- Carries the electrics of a laboratory controller, on the inside of a cabinet's right wall.
- Datum: the lower front standoff. Positions are (toward the back, up), in mm.
- Five M4 standoffs, 8 mm long including the 1.5 mm wall that they are pressed through, so they stand 6.5 mm out of it: (0, 0), (187, 0), (0, 140), (187, 140), (63, 285).
- Top-hat rail, 200 long, centred at (93, 228), M4 at (33, 228) and (153, 228). The units on it reach up to 290.5.
- Servo drive: M4 at (153, 0) and (153, 118).
- Circuit board: M3 at (26, 46), (116, 46), (26, 106), (116, 106), held 6 mm off.
- The units are screwed on from the front with M4 × 8, through 1 mm of rail or 3 mm of drive flange. All together weigh about 1.4 kg.
- A splash guard lies 10.5 mm below the datum; the cabinet's rear flange is at 210.
- Dry, warm air. 200 a year.

A flat plate is enough, because the five standoffs already hold it off the wall. I make it 204 × 300 mm. That covers the 200 mm rail with 2 mm at each end and the tallest unit on it, and stays 2.5 mm above the splash guard.

Nobody reaches behind it, so all threads are pressed into the plate: four M4 nuts in 5.4 mm holes and four M3 standoffs in 4.2 mm holes. 5052 aluminium is soft enough to take plain press-in parts. At 2 mm thick the plate weighs 0.33 kg, a third of the same plate in steel.

The 6.5 mm behind it is enough. An M4 × 8 through the 1 mm rail and the plate stands out 5 mm at the back, which leaves 1.5 mm to the wall.

The five mounting holes are 4.5 mm, clear for M4. Everything is cut by laser in one go, with 4 mm corners and no bends.

The part in OpenSCAD (millimetres):

```openscad
// Chassis. x runs toward the cabinet's back, y up and z toward the wall, with the front face at z = 0.
// The brief's datum, the lower front standoff, is at (87, 182).

$fn = 96;

CLEAR = 4.5;  // M4 clearance hole
CLINCH_HOLE = 5.4;  // M4
STANDOFF_HOLE = 4.2;  // M3
CHASSIS_AT = [180, 324];
CHASSIS_SIZE = [204, 300];
CHASSIS_T = 2;
CHASSIS_CORNER = 4;
CHASSIS_SCREWS = concat([for (y = [87, 274], z = [182, 322]) [y, z]], [[150, 467]]);
RAIL_AT = [180, 410];
RAIL_SCREWS = 120;
DRIVE_AT = [240, 241];
DRIVE_SCREWS = 118;
BOARD_AT = [158, 258];
BOARD_HOLES = [90, 60];

function pair(at, dx = 0, dy = 0) = [at - [dx, dy] / 2, at + [dx, dy] / 2];

function corners(at, dx, dy) = [for (i = [-1, 1], j = [-1, 1]) at + [i * dx, j * dy] / 2];

CHASSIS_FIXINGS = concat(pair(RAIL_AT, dx = RAIL_SCREWS), pair(DRIVE_AT, dy = DRIVE_SCREWS));
BOARD_FIXINGS = corners(BOARD_AT, BOARD_HOLES[0], BOARD_HOLES[1]);

// A flat piece with round corners; each of holes is [diameter, places].
module plate(at, size, thickness, corner, holes) {
    linear_extrude(thickness)
        difference() {
            translate(at)
                offset(r = corner)
                    square(size - 2 * [corner, corner], center = true);
            for (hole = holes, place = hole[1])
                translate(place)
                    circle(d = hole[0]);
        }
}

plate(CHASSIS_AT, CHASSIS_SIZE, CHASSIS_T, CHASSIS_CORNER, [
    [CLEAR, CHASSIS_SCREWS],
    [CLINCH_HOLE, CHASSIS_FIXINGS],
    [STANDOFF_HOLE, BOARD_FIXINGS],
]);
```
